A rover's boom hangs between two square aluminium tubes, 25 mm outside with 2 mm walls. Each tube is screwed to the outside of a 6 mm aluminium cheek by two M6 screws, 40 mm apart. Something has to keep those screws from crushing the tube and locate the tube on the cheek.

Crosswise through each tube runs a 13 mm reamed hole at each screw. In line with it the cheek has a 9 mm reamed hole. The screw's 10 mm head is on the tube's outer side; on the cheek's far side is a nut with a 14.2 mm flange, which must clamp the cheek itself.

The shoulder's peak torque puts up to 1.5 kN across the front screw's axis, at the joint between tube and cheek. The position must repeat after dismantling, since it sets a gear's centre distance. Sand and some damp. Four a year.

One turned bush does both jobs, so that clamping force runs through steel and not through 2 mm tube walls. I use 303 stainless, which cuts easily and resists damp.

The body is 13.05 mm for a press fit in both walls. Its end shoulder bears on the cheek, which a body of just 25 mm wouldn't ensure: extruded tube can come 0.2 mm over, and the screw would then dent its outer wall before the shoulder seats. So measure the tube first, enter its width as BEAM in the program, and turn the body 0.05 to 0.1 mm longer than that: 25.1 mm for a tube of 25 mm, as the model below has it. Pressed in up to its flange, the bush stands proud of the tube by this much and meets the cheek first. A 16 mm flange, 1.5 mm thick, holds the tube from outside and carries the screw's head.

A nose of 8.98 mm enters the cheek's 9 mm hole and acts as a dowel. It is 5 mm long in a 6 mm plate, so the nut closes on the cheek and not on the nose. With a 6.2 mm bore, the nose has 33 mm² of section: 1.5 kN gives about 45 MPa of shear.

The part in build123d (millimetres):

```python
"""Beam insert."""

import math
from collections import namedtuple
from build123d import *

EDGE = 0.5  # lead-in on turned edges
CLOSE_M6 = 6.2  # close clearance hole for an M6 screw


def pressed(d):
    """The shaft for a press fit in a reamed or bored hole: over by twice the scatter of the two."""
    return d + (0.04 if d <= 10 else 0.05 if d <= 18 else 0.06 if d <= 30 else 0.07)


def steps(start, *lands, bore=False):
    """Outline (diameter, z) of a turned face from lands (diameter, end), with a lead-in on each free corner."""
    way, points = (1 if bore else -1), []
    for k, (d, end) in enumerate(lands):
        before, after = (way * (lands[n][0] - d) if 0 <= n < len(lands) else math.inf for n in (k - 1, k + 1))
        a, b = (max(min(EDGE, step / 2, (end - start) / 3), 0) for step in (before, after))
        points += [(d + 2 * way * a, start), (d, start + a), (d, end - b), (d + 2 * way * b, end)]
        start = end
    return [p for k, p in enumerate(points) if k == 0 or math.dist(p, points[k - 1]) > 1e-6]


CHEEK_T = 6
BEAM = 25  # the tube's width: enter what it measures
BEAM_PROUD = 0.1  # +0/-0.05: the shoulder meets the cheek before the tube does
Insert = namedtuple("Insert", "d bore length")  # pressed through a tube, so that its screw can't crush it
BEAM_INSERT = Insert(13, CLOSE_M6, BEAM + BEAM_PROUD)
INSERT_NOSE, INSERT_FLANGE, INSERT_FLANGE_T = 9, 16, 1.5  # the nose dowels the beam to the cheek, the shoulder bears on this, the flange holds the beam
BEAM_INSERT_OUT = steps(1 - CHEEK_T - BEAM / 2, (INSERT_NOSE - 0.02, -BEAM / 2), (pressed(BEAM_INSERT.d), BEAM / 2 + BEAM_PROUD), (INSERT_FLANGE, BEAM / 2 + BEAM_PROUD + INSERT_FLANGE_T))


def half_section(outside, bore=None):
    """The section of a turned piece, to be revolved about z."""
    inside = bore[::-1] if bore else [(0, outside[-1][1]), (0, outside[0][1])]
    with BuildSketch(Plane.XZ) as section:
        Polygon(*[(d / 2, z) for d, z in outside + inside], align=None)
    return section.sketch


with BuildPart() as sleeve:
    revolve(half_section(BEAM_INSERT_OUT), Axis.Z)
    Hole(BEAM_INSERT.bore / 2)

result = sleeve.part
```
